This wheel hauls the load chain of a 1,000 kg hoist. It turns at 28.3 rpm, and the hook should rise at about 5 m/min. The chain has 7.9 mm wire, 22 mm pitch and links 26 mm wide. An overload clutch limits the wheel's torque to 440 N m, and nothing may break below 40 kN of chain pull.

Along the axis, from the chain's plane, motor side positive:

- ball bearings of 35 mm bore, -38 to -21 and 21 to 35
- driving gear, -74 to -38: spline of module 1 with 32 teeth, -69 to -53; centred on a 35 mm seat, -42 to -38; held by an M30 x 1.5 nut with tab washer
- a 15 mm shaft running right through, with a needle bearing 21 x 12 at the gear end and a lip seal 24 x 7 at the motor end
- chain guide at radius 34; stripper blade 7 mm thick, reaching in to radius 15.25, its tip bevelled 2 mm at 45 degrees on both sides.

Expect dust and oil. 12,000 a year.

Speed sets the number of pockets. Four take eight links a turn, 8 x 22 = 176 mm, and 28.3 x 0.176 = 5.0 m/min.

Flat links lie in the pockets, with 0.7 mm of play at each end. Upright links run in a groove 9 mm wide, whose 29 mm floor stays 0.75 mm under the stripper. The 66 mm rim clears the guide by 1 mm.

The groove is the weak section in bending. From the chain's 40 kN alone, midway between bearings 57.5 mm apart, the moment is 40,000 x 57.5 / 4 = 575 N m, which gives 272 MPa in a 29 mm round with a 17 mm bore. The 27.4 mm neck beside the spline sees 128 MPa in torsion at 440 N m.

The chain wears the pockets, while the body must stay tough. So it is forged in 16MnCr5, machined and case hardened, except for the thread. The bearing journals are ground afterwards, with a relief at each shoulder.

The model, in CadQuery:

```python
"""Liftwheel. Four formed pockets and a groove for 7.9 x 22 chain; the drive shaft runs through it on a needle bearing"""

import math
import cadquery as cq

NECK_R = 1
LEAD_IN = 0.6
KEY_CORNER = 0.5
RUN_OUT, RUN_OUT_R = 2.5, 0.6  # the grinding relief at a hardened shoulder
WIRE, PITCH, LINK_WIDTH, POCKETS = 7.9, 22, 26, 4
FLAT_R = (PITCH + WIRE) / 2 + (PITCH - WIRE) * math.sin(math.pi / POCKETS)
WHEEL_D, WHEEL_HALF, GROOVE_D, GROOVE_HALF, RIM_CHAMFER, GROOVE_CHAMFER = 66, 19, 29, 4.5, 5, 1.5
WHEEL_TURN, WHEEL_BORE, SEAL, NEEDLE = 180 / POCKETS, 17, (15, 24, 7), (15, 21, 12)
POCKET_R, POCKET_PLAY, POCKET_FLARE = 4, 0.7, 43  # root radius, play at each end of a link, and lean of the flanks
BACKLASH = 0.06
ROOT_R = 0.3
BEARINGS = {6004: (20, 42, 12), 6007: (35, 62, 14), 6202: (15, 35, 11), 6207: (35, 72, 17), 6302: (15, 42, 13)}
TIGHT = 0.012
PRESS = 0.02
WHEEL_SHOULDER = 21
OUTPUT_HUB = -38
OUTPUT_END = -74
OUTPUT_PILOT = 4
SLOTTED_NUT = (30, 45)
WHEEL_SPLINE = (1, 32, 0)
WHEEL_SPLINE_X = (-69, -53)


def polar(r, angle):
    return r * math.cos(math.radians(angle)), r * math.sin(math.radians(angle))


def turned(points):
    """Revolves a profile of (radius, z) or (radius, z, corner radius) about Z."""
    corners = [p[:2] for p in points]
    profile = cq.Sketch().polygon([*corners, corners[0]])
    for p in points:
        if len(p) == 3:
            profile = profile.vertices(cq.selectors.NearestToPointSelector((p[0], p[1], 0))).fillet(p[2]).reset()
    return cq.Workplane("XZ").placeSketch(profile).revolve(360, (0, 0, 0), (0, 1, 0))


def slope(angle):
    return math.tan(math.radians(angle))


def seated(d, start, end):
    """A bore with a lead-in."""
    lead = start + math.copysign(LEAD_IN, end - start)
    return turned([(0, start), (d / 2 + LEAD_IN, start), (d / 2, lead), (d / 2, end, KEY_CORNER), (0, end)])


def shaft(start, steps, lead=0.5):
    """A stepped round from start upward with both ends chamfered. A step is (diameter, up to); a third number is the radius at the foot of its shoulders."""
    points, z = [], start
    for before, (d, end, *corner), after in zip([(0,), *steps], steps, [*steps[1:], (0,)]):
        points += [(d / 2, level, *[r for r in corner if neighbour[0] > d + 2 * r]) for level, neighbour in ((z, before), (end, after))]
        z = end
    first, last = points[0][0], points[-1][0]
    return turned([(0, start), (first - lead, start), (first, start + lead), *points[1:-1], (last, z - lead), (last - lead, z), (0, z)])


def keyseat(width, length, middle, floor, turn=0):
    return (
        cq.Workplane("ZX", origin=(0, floor, middle))
        .slot2D(length, width)
        .extrude(width)
        .faces("<Y")
        .edges()
        .fillet(KEY_CORNER)
        .rotate((0, 0, 0), (0, 0, 1), turn)
    )


def ring(body, count, start):
    """Copies of a body, turned about Z."""
    shape = body.val()
    return cq.Workplane("XY").polarArray(0, start, 360, count).eachpoint(lambda place: shape.moved(place))


def tip_diameter(module, count, shift):
    return module * (count + 2 + 2 * shift)


def tooth_gaps(module, count, shift, start, end):
    """The gaps between involute teeth of 20 degrees; the first tooth stands on +X."""
    pitch, pressure = module * count / 2, math.radians(20)
    base, root, top = pitch * math.cos(pressure), pitch - module * (1.25 - shift), pitch + module * (1.2 + shift)
    half = (math.pi / 2 - 2 * shift * math.tan(pressure) + BACKLASH) / count - math.tan(pressure) + pressure
    radii = [base + (top - base) * f for f in (0, 0.1, 0.3, 0.6, 1)]
    flank = [(r, math.degrees(half + math.tan(math.acos(base / r)) - math.acos(base / r))) for r in radii]
    right = [polar(r, -angle) for r, angle in flank]
    left = [polar(r, angle) for r, angle in reversed(flank)]
    foot = flank[0][1]
    gap = (
        cq.Workplane("XY", origin=(0, 0, start))
        .moveTo(*polar(root, -foot))
        .lineTo(*right[0])
        .spline(right[1:], includeCurrent=True)
        .threePointArc((top, 0), left[0])
        .spline(left[1:], includeCurrent=True)
        .lineTo(*polar(root, foot))
        .threePointArc((root, 0), polar(root, -foot))
        .close()
        .extrude(end - start)
        .edges("|Z")
        .edges("<X")
        .fillet(min(ROOT_R * module, 0.9 * (base - root)))
    )
    return ring(gap, count, 180 / count)


WHEEL_START, WHEEL_END, WHEEL_JOURNAL, WHEEL_COLLAR = OUTPUT_END - 10, WHEEL_SHOULDER + BEARINGS[6007][2], BEARINGS[6007][0] + TIGHT, 42
LIFTWHEEL = (WHEEL_START, [(SLOTTED_NUT[0], OUTPUT_END), (27.8, WHEEL_SPLINE_X[0], NECK_R), (tip_diameter(*WHEEL_SPLINE), WHEEL_SPLINE_X[1]), (27.4, OUTPUT_HUB - OUTPUT_PILOT, NECK_R),
                           (WHEEL_JOURNAL, -WHEEL_SHOULDER - RUN_OUT), (34.4, -WHEEL_SHOULDER, RUN_OUT_R), (WHEEL_COLLAR, -WHEEL_HALF, 1.5), (WHEEL_D, -GROOVE_HALF), (GROOVE_D, GROOVE_HALF, 3),
                           (WHEEL_D, WHEEL_HALF), (WHEEL_COLLAR, WHEEL_SHOULDER, 1.5), (34.4, WHEEL_SHOULDER + RUN_OUT, RUN_OUT_R), (WHEEL_JOURNAL, WHEEL_END)])
LINK_BEND, LINK_STRAIGHT = (LINK_WIDTH - WIRE) / 2, (PITCH + 2 * WIRE - LINK_WIDTH) / 2
POCKET_FLOOR = FLAT_R - WIRE / 2
WASHER_SLOT = (5.2, 25, WHEEL_START, 12.4)  # takes the tongue of a tab washer MB6, DIN 5406
WHEEL_SEAL = (SEAL[1], WHEEL_END, WHEEL_END - SEAL[2])
NEEDLE_SEAT = (NEEDLE[1] - 1.5 * PRESS, WHEEL_START, WHEEL_START + NEEDLE[2] + 2)  # needle bearing HK1512, ISO 3245; R6 for the thin wall

rim = WHEEL_D / 2
pocket_end = LINK_BEND + POCKET_R * slope(45 - POCKET_FLARE / 2)
pocket = (
    cq.Workplane("ZX", origin=(0, POCKET_FLOOR, 0))
    .slot2D(2 * (LINK_STRAIGHT + POCKET_PLAY + pocket_end), 2 * pocket_end, 90)
    .extrude(rim + 1 - POCKET_FLOOR, taper=-POCKET_FLARE)
    .faces("<Y")
    .edges()
    .fillet(POCKET_R)
)

part = shaft(*LIFTWHEEL)
for half, size in ((WHEEL_HALF, RIM_CHAMFER), (GROOVE_HALF, GROOVE_CHAMFER)):
    part = (
        part.edges("%CIRCLE")
        .filter(lambda e: abs(e.radius() - rim) < 1e-4 and abs(abs(e.Center().z) - half) < 1e-4)
        .chamfer(size)
    )
part = part.cut(ring(pocket, POCKETS, WHEEL_TURN))
part = part.cut(keyseat(*WASHER_SLOT, WHEEL_TURN))
part = part.cut(tooth_gaps(*WHEEL_SPLINE, *WHEEL_SPLINE_X))
part = part.cut(cq.Workplane("XY", origin=(0, 0, WHEEL_START)).circle(WHEEL_BORE / 2).extrude(WHEEL_END - WHEEL_START))
for holes in (WHEEL_SEAL, NEEDLE_SEAT):
    part = part.cut(seated(*holes))

result = part
```
